Bonded to a 28 x 30 mm alumina tile, this conductor carries 100 A and the heat of two chips soldered on it. From the tile's centre (x across, y along), a 10 mm square transistor sits at (3, 1) and a 7 mm square diode at (1.5, −9). A terminal foot is soldered on over x = ±6.5, y = 9.5 to 12.8, and a copper bridge over x = 7.1 to 12.7, y = −10.6 to −7.5. The tile also carries an emitter conductor, 9 x 20.5 mm at (−8.5, −3.75), and two control conductors, 3 x 5 mm at (11.5, 4) and (11.5, −2). Up to 1,200 V stands between them, under silicone gel, so 1 mm must stay free to each and to the tile's edge. The tile's back has 0.3 mm copper. 400,000 are needed yearly.

The island takes all the area that the 1 mm gaps leave, because copper under and around the chips spreads heat and current. That gives a 26 x 28 mm outline with one bay for the emitter conductor and one shared bay for the two control conductors.

A band 6.5 mm deep remains across the end for the terminal's foot. The column under the transistor is 12 mm wide, which leaves 1 mm beside the chip on each side. Below it the copper widens to 16 mm, with room for diode and bridge.

At 0.3 mm thick it matches the copper on the tile's back, so the two faces pull alike when the stack cools. The column carries 100/(12 × 0.3) = 28 A/mm², which is acceptable because the ceramic cools it over its whole length.

Oxygen-free copper suits furnace bonding. All corners have a 0.5 mm radius, which eases the electric field and the blanking punch.

The part in build123d (millimetres):

```python
"""Collector island."""

from build123d import *

FOIL_T = 0.3
FOIL_R = 0.5
TILE_W = 28
TILE_L = 30
GAP = 1
FOIL_W, FOIL_L = TILE_W - 2 * GAP, TILE_L - 2 * GAP
EMITTER_W, EMITTER_L = 9, 20.5
ISLAND_W, ISLAND_L = 3, 5
EMITTER_AT = ((EMITTER_W - FOIL_W) / 2, (EMITTER_L - FOIL_L) / 2)
ISLAND_X = (FOIL_W - ISLAND_W) / 2
GATE_Y = EMITTER_L - (FOIL_L + ISLAND_L) / 2
SENSE_Y = GATE_Y - ISLAND_L - GAP

with BuildPart() as island:
    with BuildSketch() as outline:
        Rectangle(FOIL_W, FOIL_L)
        with Locations(EMITTER_AT):
            Rectangle(EMITTER_W + 2 * GAP, EMITTER_L + 2 * GAP, mode=Mode.SUBTRACT)
        with Locations((ISLAND_X, GATE_Y), (ISLAND_X, SENSE_Y)):
            Rectangle(ISLAND_W + 2 * GAP, ISLAND_L + 2 * GAP, mode=Mode.SUBTRACT)
        fillet(outline.vertices(), FOIL_R)
    extrude(amount=FOIL_T)

result = island.part
```
